Wires leave a motor's winding through a sharp-edged window in a 3 mm metal plate. Protect them there, and keep a tug on the wires from reaching the solder joints.

The window is an arc about the motor's axis: centreline radius 22.3 mm, 80 degrees long between the centres of its round ends, 4.6 wide. Measured from the middle of the arc, the wires pass on that centreline:
- three phase leads, 1.5 mm in diameter, at -40, 0 and 40 degrees;
- a pair of sensor leads, 1.7 across together, at 20 degrees.

Their inner ends are already soldered and their outer ends carry crimp contacts, so they can't be threaded through. Metal parts lie against both faces of the plate, and the place shares the winding's heat. One for each motor, 5,000 a year.

Silicone stays soft in the winding's heat and is gentle on wire insulation. The shape is flat, so it is cut from 3 mm sheet by water jet, which needs no tool. A steel-rule die can't cut the 0.6 slits: its blades are themselves about 0.7 thick, and the sliver between them would jam. At the plate's own thickness it lies flush until it is pressed in. Squeezed rubber keeps its volume, so it then bulges by about 0.3 mm in all; the metal parts on both faces leave the wires' way open, and the bulge has room there.

It follows the window's arc but is 5.1 wide, 0.25 more on each side. Pushed in, it is squeezed and stays put by itself. The phase holes are 1.5, the same as the leads, so the squeeze makes the rubber grip them and take a tug before the solder joints do. The sensor pair lies side by side along the arc and shares one oblong hole, 1.7 long and 0.8 wide, again the same as the leads, so the squeeze grips them too. In a round 1.8 hole that grip would be missing. The two leads are only 0.8 thick, which would leave 1 mm beside them, and the squeeze closes about half of that: a tug on them would still reach their joints.

From each hole a 0.6 slit runs to the inner edge. The wires are laid in sideways through these slits, and then the grommet is pressed into the window, whose edge closes the slits' open ends.

The part in OpenSCAD (millimetres):

```openscad
// Lead grommet. Holds the stator's leads off the bearing plate's edges, and takes their pull; they are laid in through its slits.

$fn = 360;

PLATE_T = 3;
WINDOW_SPAN = 80;
GROMMET_W = 5.1;
GROMMET_SLIT = 0.6;
LEAD_R = 22.3;
PHASE_ANGLES = [-40, 0, 40];  // U, V, W
SENSOR_ANGLE = 20;
PHASE_WIRE = 1.5;
SIGNAL_WIRE = 0.8;
SENSOR_LEAD_PITCH = 0.9;  // the sensor pair lies side by side along the arc

module lead_window(width) {
    end = WINDOW_SPAN / 2;
    reach = 2 * LEAD_R;

    intersection() {
        difference() {
            circle(r = LEAD_R + width / 2);
            circle(r = LEAD_R - width / 2);
        }
        polygon([
            [0, 0],
            [reach * cos(end), -reach * sin(end)],
            [reach * cos(end), reach * sin(end)]
        ]);
    }
    for (angle = [-end, end])
        rotate(angle) translate([LEAD_R, 0]) circle(d = width);
}

module slit() {
    translate([-GROMMET_W, -GROMMET_SLIT / 2]) square([GROMMET_W, GROMMET_SLIT]);
}

linear_extrude(height = PLATE_T)
    difference() {
        lead_window(GROMMET_W);

        for (angle = PHASE_ANGLES)
            rotate(angle) translate([LEAD_R, 0]) {
                circle(d = PHASE_WIRE);
                slit();
            }

        rotate(SENSOR_ANGLE) translate([LEAD_R, 0]) {
            hull()
                for (side = [-1, 1])
                    translate([0, side * SENSOR_LEAD_PITCH / 2]) circle(d = SIGNAL_WIRE);
            slit();
        }
    }
```
